Beside a drill feed, a 40 mm steel tube turns through 34° to swing a spare rod into line. Four of these supports carry it, one on each side of two 110 mm wide arm hubs, and also keep the hubs from sliding along. The tube's axis lies 69 mm above the flat steel saddle to which each support is welded. Tube, arms and rod weigh about 70 kg together; allow five times that for shocks. It moves slowly, a few times an hour, in wet and dust. The feed drills level or upright, and when it is upright the tube stands on end. Production takes 240 a year.

With the feed level, each support carries about 175 N at rest and 900 N in a shock. On a 40 mm tube in a 15 mm plate that is only 1.5 MPa. With so little load and such slow, rare movement, the tube can turn directly in the steel. Leaving out a bush saves 240 bushes and their fitting each year.

The hole is bored to 40.2 mm, so that the long tube still turns if the four supports are slightly out of line. Round it is an eye of 34 mm radius, with 14 mm of metal left at the hole.

From the eye the sides run down to a 93 mm foot, wide enough to resist the sideways pull of the swinging rod. The plate is 15 mm S355, laser cut. Its flat faces stop the hubs endwise, so no collars are needed. With the feed upright, one support may take all 70 kg on its face, about 3,400 N in a shock. Acting 69 mm from the foot, that bends the plate to about 70 MPa there, a fifth of the yield strength of S355.

The part in FreeCAD (millimetres):

```python
"""Adder lug. x runs across the feed and y up from the saddle, with the origin in the middle of the feed beam's section: the saddle lies at y = -74, and the tube's axis at (-275, -5)."""

import math
import FreeCAD as App
import Part
from FreeCAD import Vector

LUG = 15
BEAM_BOTTOM = -64
SADDLE_PAD = (200, 110, 10)
SADDLE_TOP = BEAM_BOTTOM - SADDLE_PAD[2]
ADDER_AXIS = (-275, -5)
ADDER_SHAFT = (40, 5)
ADDER_LUG = [(ADDER_AXIS[0] - 38, SADDLE_TOP), (ADDER_AXIS[0] + 55, SADDLE_TOP), (*ADDER_AXIS, 34)]


def wrap(stations):
    """A face drawn tight round corners (x, y) and eyes (x, y, radius), listed counter-clockwise."""
    eyes = [(Vector(s[0], s[1], 0), s[2] if len(s) == 3 else 0) for s in stations]
    runs = []
    for (a, ra), (b, rb) in zip(eyes, [*eyes[1:], eyes[0]]):
        turn = App.Rotation(Vector(0, 0, 1), -math.degrees(math.acos((ra - rb) / (b - a).Length)))
        out = turn.multVec((b - a).normalize())
        runs.append((a + out * ra, b + out * rb))
    edges = []
    for (a, b), (c, _), (eye, radius) in zip(runs, [*runs[1:], runs[0]], [*eyes[1:], eyes[0]]):
        edges.append(Part.LineSegment(a, b).toShape())
        if (c - b).Length > 0.001:
            middle = eye + ((b - eye) + (c - eye)).normalize() * radius
            edges.append(Part.Arc(b, middle, c).toShape())
    return Part.Face(Part.Wire(edges))


stations = ADDER_LUG
holes = {ADDER_SHAFT[0] + 0.2: [ADDER_AXIS]}
thickness = LUG

plate = wrap(stations).extrude(Vector(0, 0, thickness))
for d, points in holes.items():
    for x, y in points:
        plate = plate.cut(Part.makeCylinder(d / 2, thickness, Vector(x, y, 0)))

result = plate
Part.show(result)
```
